A 5 mm encoder cable leaves a motor's cover upward, and this piece holds and seals it there. Datum: flat seat on the cover z = 0, z outward along the cable; x across the motor.

- Seat: 24 wide, reaching 5.7 behind the cable and 6.6 in front, with a 7 mm hole in the middle.
- M2.5 threads, 4.5 deep, at x = ±8.2.
- Rubber grommet round the cable: 8.4 across at the seat, 8.0 at its top, 4.6 tall when free. It needs 0.6 of squeeze.
- Pull on the cable: 50 N. It may also be bent sideways right at the outlet.
- Height: at most 15 above the seat.
- Dust and water jets (IP55), flame class V-0, 60,000 a year.

Squeezed rubber is what seals and grips here, so the clamp is mainly a stiff lid over it: a block of 23.6 x 11 and 8.6 high in glass-filled PBT, V-0 grade, moulded with a straight pull.

Its pocket follows the grommet's taper but is 4 deep, so drawing the clamp down takes the 0.6 out of the rubber and presses it on jacket and seat alike. Above it the hole narrows to 5.8, which keeps the rubber in, and then flares to 9.3 at the top, rounded edge included. The flare leans only about 20°, so a cable bent further sideways lies on its top edge, which would press into the jacket if it were sharp. It is therefore rounded to a radius of 0.5; this takes 0.35 of the flat top, which would otherwise be 0.48 wide at its narrowest, and leaves 0.13.

The screws are sunk 3.5 and leave 5.1 of plastic under them; 50 N is only 25 N a screw. Four blind 2 mm cores thin the thick places between pocket and screws against sink marks. Only rubber holds the cable, so the pull has to be tested.

The part in build123d (millimetres):

```python
"""Cable clamp."""

from build123d import *

M25_CLEAR = 2.9
HEAD_DRAFT = 0.6
CLAMP_W = 23.6
CLAMP_L = 11
CLAMP_H = 8.6
CLAMP_CORNER, CLAMP_EDGE, CLAMP_FOOT, CLAMP_STEP = 3.5, 0.5, 1.8, 0.15
CLAMP_SCREW_X, CLAMP_SINK, CLAMP_SINK_R = 8.2, 3.5, 2.7
CLAMP_CORES, CLAMP_CORE_R, CLAMP_CORE_H = (11.2, 6.6), 1, 4.6
BUSH_D = 8.4
BUSH_H = 4
SIGNAL_D = 5
UP = (Align.CENTER, Align.CENTER, Align.MIN)


def half_section(*points):
    """A closed outline of (radius, z), to be revolved about z."""
    with BuildSketch(Plane.XZ) as section:
        with BuildLine():
            Polyline(*points, close=True)
        make_face()
    return section.sketch


def top_face(part):
    return part.faces().sort_by(Axis.Z)[-1]


floor = CLAMP_H - CLAMP_SINK
with BuildPart() as clamp:
    with BuildSketch():
        RectangleRounded(CLAMP_W, CLAMP_L, CLAMP_CORNER)
    extrude(amount=CLAMP_FOOT, taper=1)
    with BuildSketch(Plane.XY.offset(CLAMP_FOOT)):
        RectangleRounded(CLAMP_W - 2 * CLAMP_STEP, CLAMP_L - 2 * CLAMP_STEP, CLAMP_CORNER - CLAMP_STEP)
    extrude(amount=CLAMP_H - CLAMP_FOOT, taper=HEAD_DRAFT)
    fillet(top_face(clamp).edges(), CLAMP_EDGE)
    # pocket for the grommet, and a flared mouth for the cable
    revolve(half_section((0, 0), (BUSH_D / 2, 0), (BUSH_D / 2 - 0.2, BUSH_H), (SIGNAL_D / 2 + 0.4, BUSH_H), (SIGNAL_D / 2 + 0.7, BUSH_H + 1.5),
                         (BUSH_D / 2 + 0.1, CLAMP_H), (0, CLAMP_H)), Axis.Z, mode=Mode.SUBTRACT)
    # a cable bent sideways lies on the mouth's edge, the longest round the top face
    fillet(top_face(clamp).edges().sort_by(SortBy.LENGTH)[-1], CLAMP_EDGE)
    with BuildSketch(Plane.XY.offset(floor)):
        for way in (1, -1):
            with Locations((way * CLAMP_SCREW_X, 0)):
                Circle(CLAMP_SINK_R)
                Rectangle(CLAMP_L / 2 + 1, 3.6, rotation=-90 + way * 48, align=(Align.MIN, Align.CENTER))
    extrude(amount=CLAMP_SINK, taper=-1, mode=Mode.SUBTRACT)
    with GridLocations(2 * CLAMP_SCREW_X, 0, 2, 1):
        Cone(M25_CLEAR / 2 + 0.06, M25_CLEAR / 2, floor, align=UP, mode=Mode.SUBTRACT)
    with GridLocations(*CLAMP_CORES, 2, 2):
        Cone(CLAMP_CORE_R, CLAMP_CORE_R - 0.1, CLAMP_CORE_H, align=UP, mode=Mode.SUBTRACT)

result = clamp.part
```
